Fitters reach two toothed belts in a robot's forearm through an opening in its side. A cover has to close this opening in service.

- The opening is about 68 × 210 mm, in the middle of a flat machined pad of 100 × 242 mm with 26 mm corners.
- From the pad's centre, six M6 threads, 11 mm deep, lie at 41 mm to either side, at heights of −94, 0 and 94 mm.
- It must keep fingers and loose paper away from the running belts. The room behind it holds no oil.
- It rides on the moving arm, so it should be light. It carries no load except a knock or a hand leaning on it.
- It comes off whenever belt tension is checked.
- 600 a year are required.

Nothing here needs a formed shape: the pad is flat and the room behind it is dry. So the cover is a flat plate, laser cut with its six holes in one step. A cast or moulded lid would need a tool and gain nothing.

It takes the pad's own outline, 100 × 242 mm with 26 mm corners. That covers the rim by about 16 mm all round and leaves no edge standing out to catch a hose. The holes are 6.6 mm for M6 screws.

At 3 mm thick in 6061-T6 it spans the 68 mm opening stiffly enough for a leaning hand, and weighs about 0.19 kg. Steel of that thickness would weigh nearly three times as much on the moving arm. The edges are tumbled, since the cover is handled at every belt check, and the plate is painted.

CAD program (CadQuery, mm):

```python
"""Window cover."""

import cadquery as cq

CLEAR = {3: 3.4, 4: 4.5, 5: 5.5, 6: 6.6, 8: 9, 10: 11, 12: 13.5, 16: 17.5, 24: 26}

WINDOW_SIZE = (100, 242, 26)
WINDOW_COVER_T = 3
WINDOW_SCREWS = [(x, y) for x in (-41, 41) for y in (-94, 0, 94)]

width, height, radius = WINDOW_SIZE

result = (
    cq.Workplane("XY")
    .rect(width, height)
    .extrude(WINDOW_COVER_T)
    .edges("|Z")
    .fillet(radius)
    .faces(">Z")
    .workplane(origin=(0, 0, WINDOW_COVER_T))
    .pushPoints(WINDOW_SCREWS)
    .hole(CLEAR[6])
)
```
